A toy cart uses this L-shaped beam in two roles, 200,000 a year in all: as an upright on its side rail, and as an arm that carries a small worm shaft. Taking the corner hole as datum, an upright is pinned there and at 8 mm along the short leg, and an arm lets a 4.7 mm cross axle turn freely in that second hole; in both roles a fixed cross axle, 4.7 mm over the tips with 1.86 mm ribs along and across the leg, must be gripped 24 mm along the long leg and slide with 10 to 30 N by hand. Pins have 4.7 mm shanks, 4.95 mm ribs, slotted ends with 5.3 mm lips that must pass the holes, and 5.8 mm collars that enter 0.75 mm, the layer is 8 mm less 0.2 mm, spare pin holes at 8 and 16 mm are wanted, and the worm's thrust is at most 2 N.

The loads are tiny, so the cross hole decides this piece. A plain tight hole in a stiff beam would be either loose or immovable. I let only two of the axle's tips be gripped, those across the leg, 0.08 mm tight over a 2.4 mm land. The other two stay clear, and the flanks only key the axle.

To let the wall spring, a 1 mm slit runs from the hole to a window cut right through the beam toward the next hole. A lead-in 1.6 mm long helps a child to start the axle.

The four round holes are 4.9 mm with 6.0 by 0.8 mm recesses, which suits both a ribbed pin and a turning axle. Pockets from both faces keep the walls near 1 mm.

ABS holds the fit in damp air. All openings run one way, so an injection mould without slides is enough, parted at mid-width. The cores of the holes need fitting to 0.01 mm, because both grips are finer than the general 0.1 mm.

CAD program (build123d, mm):

```python
"""Angle beam. 2 x 4 angle beam; corner hole at the origin, long leg along x with a cross hole at its end, short leg along y."""

import math
from build123d import *

PITCH = 8.0
GAP = 0.2  # between neighbours on the grid
WIDTH = PITCH - GAP  # of a beam, along its holes
ROUND_D = 7.4  # a beam's height, and the flanges of bushes
HOLE_D = 4.9
RECESS_D = 6.0
RECESS_DEPTH, HOLE_EASE = 0.8, 0.3  # the ease leads a pin's lip into the hole from either side
AXLE_D, AXLE_RIB, AXLE_ROOT_R = 4.7, 1.86, 0.4  # runs in HOLE_D with 0.2 of play
LEAD_IN, LONG_LEAD_IN = 0.3, 1.6  # at a cross hole's mouth
SLIP, TIP_SLIP = 0.04, 0.08  # a gripping cross hole is this much over the axle at its flanks, which only key it, and at its two free tips
GRIP, GRIP_L = 0.08, 2.4  # the other two tips are this much tight over a land midway, and spring the wall oval
SLIDE = 0.14  # the taper of the gripping arms is aimed at this much over the axle at the faces, but the lead-in overtakes it on the way; a cross hole without grip is this much over all round
SLIT = 1.0  # lets a grip spring
DRAFT = 0.8
BEAM_EDGE_R = 0.2
LONG_LEG, SHORT_LEG = 3 * PITCH, PITCH
POCKET_W, POCKET_DEPTH, POCKET_R, POCKET_DRAFT, COLLAR_R = 5.3, 3.4, 0.3, 1.5, 3.6
WINDOW_X, WINDOW_L = 3.35, 1.0
PIN_PLAY = 0.05  # between a collar, or a lip's ramp, and the floor of its recess; the recess's radius also narrows by this much toward its floor


def cross(d=AXLE_D, rib=AXLE_RIB, corner_r=AXLE_ROOT_R):
    """The kit's axle section, or that of a hole for it."""
    with BuildSketch() as section:
        Rectangle(2 * d, rib)
        Rectangle(rib, 2 * d)
        fillet(section.vertices().sort_by_distance((0, 0, 0))[:4], corner_r)
        Circle(d / 2, mode=Mode.INTERSECT)
    return section.sketch


def cross_hole(length, grip=GRIP, lead=LEAD_IN, land=GRIP_L):
    """The kit's cross hole along z, centred. Its two arms along x taper to a land that grips; the other two stay clear, so that the wall can spring oval."""
    bore = cross(AXLE_D + TIP_SLIP, AXLE_RIB + SLIP) if grip else cross(AXLE_D + SLIDE, AXLE_RIB + SLIDE)
    mouth = cross(AXLE_D + 2 * LEAD_IN, AXLE_RIB + 2 * LEAD_IN, AXLE_ROOT_R - LEAD_IN)
    tight, clear = (AXLE_D - grip) / 2, (AXLE_D + SLIDE) / 2
    with BuildPart() as pads:
        with BuildSketch(Plane.XZ):
            Polygon((tight, 0), (tight, -land / 2), (clear, -length / 2), (clear, 0), align=None)
        revolve(axis=Axis.Z)
        Box(PITCH, AXLE_D / 2, length, mode=Mode.INTERSECT)
    with BuildPart() as hole:
        extrude(bore, amount=-length / 2)
        if grip:
            add(pads.part, mode=Mode.SUBTRACT)
        with BuildSketch(Plane.XY.offset(-length / 2)):
            add(mouth)
        extrude(amount=lead, taper=math.degrees(math.atan(LEAD_IN / lead)))
        mirror(about=Plane.XY)
    return hole.part


def pin_hole():
    """The kit's round hole along z, with a recess at each mouth."""
    floor = WIDTH / 2 - RECESS_DEPTH
    with BuildPart() as hole:
        with BuildSketch(Plane.XZ):
            Polygon((0, 0), (HOLE_D / 2, 0), (HOLE_D / 2, floor - HOLE_EASE), (HOLE_D / 2 + HOLE_EASE / 2, floor),
                    (RECESS_D / 2 - PIN_PLAY, floor), (RECESS_D / 2, WIDTH / 2), (0, WIDTH / 2), align=None)
            mirror(about=Plane.XZ)
        revolve(axis=Axis.Z)
    return hole.part


def pockets():
    """The two waisted pockets that core a beam out between two holes on the x axis."""
    with BuildPart() as pair:
        with BuildSketch(Plane.XY.offset(WIDTH / 2)) as waist:
            Rectangle(PITCH - COLLAR_R, POCKET_W)
            with GridLocations(PITCH, 0, 2, 1):
                Circle(COLLAR_R, mode=Mode.SUBTRACT)
            fillet(waist.vertices(), POCKET_R)
        extrude(amount=-POCKET_DEPTH)
        draft(pair.faces().filter_by(Axis.Z, reverse=True), Plane.XY.offset(WIDTH / 2), -POCKET_DRAFT)
        mirror(about=Plane.XY)
    return pair.part


def sprung_hole(window_l=WINDOW_L):
    """A gripping cross hole along z, slit through to a window toward x so that it springs; the window ends at the next hole's collar."""
    bore = cross_hole(WIDTH, lead=LONG_LEAD_IN)
    with BuildPart() as opening:
        with BuildSketch(Plane.XY.offset(WIDTH / 2)) as window:
            with Locations((WINDOW_X, 0)):
                Rectangle(window_l, POCKET_W, align=(Align.MIN, Align.CENTER))
            with Locations((PITCH, 0)):
                Circle(COLLAR_R, mode=Mode.SUBTRACT)
            fillet(window.vertices(), POCKET_R)
            Rectangle(WINDOW_X, SLIT, align=(Align.MIN, Align.CENTER))
        extrude(amount=-WIDTH / 2)
        draft(opening.faces().filter_by(Axis.Z, reverse=True), Plane.XY.offset(WIDTH / 2), -POCKET_DRAFT)
        mirror(about=Plane.XY)
        add(bore, rotation=(0, 0, 90))
    return opening.part


hole, pocket, grip = pin_hole(), pockets(), sprung_hole(PITCH / 2)
with BuildPart() as beam:
    with BuildSketch():
        with Locations((LONG_LEG / 2, 0)):
            SlotCenterToCenter(LONG_LEG, ROUND_D)
        with Locations((0, SHORT_LEG / 2)):
            SlotCenterToCenter(SHORT_LEG, ROUND_D, rotation=90)
    extrude(amount=WIDTH / 2, both=True, taper=DRAFT)
    fillet(beam.faces().filter_by(Axis.Z).edges(), BEAM_EDGE_R)
    with Locations((0, SHORT_LEG), (0, 0), (PITCH, 0), (2 * PITCH, 0)):
        add(hole, mode=Mode.SUBTRACT)
    with Locations((0.5 * PITCH, 0), (1.5 * PITCH, 0), Location((0, SHORT_LEG / 2, 0), 90)):
        add(pocket, mode=Mode.SUBTRACT)
    with Locations(Location((LONG_LEG, 0, 0), 180)):
        add(grip, mode=Mode.SUBTRACT)

result = beam.part
```
